- Closes a small insulated box that holds a rocket's emergency battery and its control board.
- Datum: the middle of the box. The opening is 50 mm wide and 120 mm long; the walls are 10 mm thick.
- Each long wall has a notch at mid-length, 22 mm wide and 10 mm deep from the top.
- A flat metal strap, 22 mm wide, crosses the box there and holds everything down. It must lie flat on walls and lid.
- Two 1.8 mm motor wires rise on the middle line, 38 mm toward the front.
- Two 4 mm cables leave over the rear wall, 8 mm left and 6 mm right of the middle.
- Near a hot engine, with a chance of peroxide splashes; must not burn. Two a year.

The strap's pull must go into the walls, not onto the electronics. So the lid has a tongue on each long side, 21 mm wide and 10.5 mm long, that drops into the wall's notch. The strap presses on the tongues and the walls carry them.

Rigid ceramic fibre board insulates and can't burn. At 10 mm thick it comes level with the wall tops, and the strap lies flat. The rest of the lid, 49 x 119 mm, lies in the 50 x 120 mm opening, which keeps it in place. It has 0.5 mm of play a side there and in the walls' notches. At the full 50 x 120 mm, with tongues 22 mm wide, it would have none, so it would jam and its edges would crumble. Across the tongues it measures 70 mm, flush with the walls' outsides.

A 12 mm hole, 38 mm forward of the middle, passes the motor wires with room for their bend. At the rear edge, a notch 26 mm wide and 6 mm deep takes both cables, and the lid lifts off without unplugging them. It stays threaded on the motor wires; to take it right away, undo these at the board. It is a flat outline, so a fine saw, a knife and a 12 mm hole cutter do it all. A laser doesn't suit this board: 10 mm of ceramic fibre melts to glass in the cut. The dust harms the lungs, so cut it under extraction and wear an FFP3 mask.

The model, in CadQuery:

```python
"""Small box lid."""

import cadquery as cq

CELL_BOX_W = 70
CELL_BOX_L = 140
CELL_BOX_T = 10
CELL_WIRE_HOLE = 12
CELL_WIRE_Y = -38
CELL_NOTCH_W = 26
CELL_NOTCH_L = 6
STRAP_W = 22
CELL_LID_PLAY = 0.5  # a side, in the opening and in the walls' notches
CELL_ROOM_W = CELL_BOX_W - 2 * CELL_BOX_T
CELL_ROOM_L = CELL_BOX_L - 2 * CELL_BOX_T

lid = (
    cq.Workplane("XY")
    .rect(CELL_ROOM_W - 2 * CELL_LID_PLAY, CELL_ROOM_L - 2 * CELL_LID_PLAY)
    .extrude(CELL_BOX_T)
)
strap = (
    cq.Workplane("XY")
    .rect(CELL_BOX_W, STRAP_W - 2 * CELL_LID_PLAY)
    .extrude(CELL_BOX_T)
)
wire_hole = (
    cq.Workplane("XY")
    .center(0, CELL_WIRE_Y)
    .circle(CELL_WIRE_HOLE / 2)
    .extrude(CELL_BOX_T)
)
notch = (
    cq.Workplane("XY")
    .center(0, CELL_ROOM_L / 2 - CELL_LID_PLAY)
    .rect(CELL_NOTCH_W, 2 * CELL_NOTCH_L)
    .extrude(CELL_BOX_T)
)

result = lid.union(strap).cut(wire_hole).cut(notch)
```
